Small retainers for 2 mm steel rods in a wooden toy; 80,000 a year, the same part in two places.

- **On the hinge rod:** one at each end, outside a wooden plate with a 2.3 mm hole. It keeps the rod from sliding out. The rod is knurled there.
- **On the rear axle:** one on each side, between the plate and a wheel. Measured from the plate's outer face, the wheel starts at 3.3 mm, and about 0.3 mm must stay free so that the axle turns. The inner half of the seat is round; the outer half has a flat 0.5 mm deep.
- A child pushes it on by hand, from either end.
- It carries no drive torque, only sideways nudges, and rubs lightly on the wood.
- Indoor use.

The gap beside the rear wheel sets the length: 3.3 mm less 0.3 mm of play is 3 mm. The same length serves on the hinge rod.

Grip comes from the bore, 1.96 mm on a 2 mm rod. In PP (1300 MPa) that 0.04 mm presses at about 15 MPa on 15 mm² of bore; with a friction of 0.25, the collar takes nearly 60 N to push along a round rod. That is too much for a child's fingertips on so small a ring. On the axle the fingers only start it on the flat, and the palm drives it home with the wheel. On the hinge rod, where the knurl asks for more still, the instructions must have the child stand the rod on the table, with the toy's front wheels over the edge because they reach 4.3 mm further out than the rod, and press the collar down with one of the toy's plywood links, slipped over the rod by its 2.6 mm hole. The rod's end comes up about 4 mm through the link, so the child must press with a thumb on each side of it, never with the palm; that push is still to be tried with the first mouldings.

On the axle the grip is enough, because the wheel stands behind the collar; on the hinge rod the knurl adds bite.

At 5.5 mm outside, the collar overlaps the 2.3 mm hole by 1.6 mm all round and can't pull into the wood. It also leaves a 1.8 mm wall, enough to hold with the fingers.

PP is tough and gives without cracking when it is stretched over the knurl. It is moulded. Both bore mouths have a 0.3 mm lead-in and both rims a 0.4 mm radius, so it has no wrong way round.

The part in CadQuery (millimetres):

```python
"""Collar."""

import cadquery as cq

SHAFT_D = 2
HUB_GRIP = 0.04  # on the diameter; a knurl's crests add to it
HUB_BORE = SHAFT_D - HUB_GRIP
LEAD_IN = 0.3
BLEND = 0.4
COLLAR_D, COLLAR_L = 5.5, 3

collar = cq.Workplane("XY").circle(COLLAR_D / 2).extrude(COLLAR_L).edges("%CIRCLE").fillet(BLEND)

# A press bore with a lead-in at each mouth
collar = (
    collar.faces(">Z")
    .workplane()
    .hole(HUB_BORE)
    .faces("<Z or >Z")
    .edges(cq.selectors.RadiusNthSelector(0))
    .chamfer(LEAD_IN)
)

result = collar
```
